We need a splash seal where a bracket enters a plastic cover on a robot's hand, 800 a year.

Looking along the bracket, take its centreline and its underside as datum. The bracket is 30 mm wide and 26 mm high, with square corners. The cover comes down over it from above. Its opening is 36 mm wide at the datum and narrows to 33.2 mm at its top edge, 28.1 mm up. Another seal closes the underside.

The cover's wall is 2 mm thick and leans: between the bottom and the top of the opening it moves about 3 mm along the bracket. The seal must stay in place while the cover is taken off and put back, and light hand pressure must close it. Protection is IP54, 0 to 50 °C.

The gap is uneven, 3 mm beside the bracket's foot, about 1.7 mm at its shoulders and 2.1 mm on top, so the seal must be soft. Closed-cell foam closes it under hand pressure; open-cell foam, squeezed by only a third, would let water through. A flat saddle in the shape of an upside-down U fits over the bracket and is glued to it, so it stays when the cover comes off.

Inside, the saddle follows the bracket: 30 mm wide, 26 mm high. Outside it tapers like the opening, from 38 mm at the foot to 35 mm at the top, 29 mm up. That makes it about 1 mm thicker than the gap all round, a squeeze of 25 to 36 %. The taper also means that the cover passes the top of the saddle with 0.5 mm to spare on each side. It meets the foam's sides about 19 mm before it is home and rubs down them while the squeeze grows to 1 mm, so the glue must hold the sides as well as the top.

The foam is 6 mm deep along the bracket, to stay under the wall where it leans. One stroke of a steel-rule die cuts the outline.

The part in CadQuery (millimetres):

```python
"""Neck gasket, lying flat: x runs across the bracket and y up, from the outline's middle, 14.5 above the bracket's underside.

In the constants that underside is at height -40.
"""

import cadquery as cq

NECK_W = 30
NECK_TOP = -14
POD_SEAM = -40
SADDLE = (19, 17.5, NECK_TOP + 3)
SADDLE_T = 6


def neck_trapezoid(foot, shoulder, top):
    return [(foot, POD_SEAM), (shoulder, top), (-shoulder, top), (-foot, POD_SEAM)]


SADDLE_Z = (POD_SEAM + SADDLE[2]) / 2


def saddle_outline():
    """About its middle."""
    return [(x, z - SADDLE_Z) for x, z in neck_trapezoid(*SADDLE) + neck_trapezoid(NECK_W / 2, NECK_W / 2, NECK_TOP)[::-1]]


gasket = cq.Workplane("XY").polyline(saddle_outline()).close().extrude(SADDLE_T)

result = gasket
```
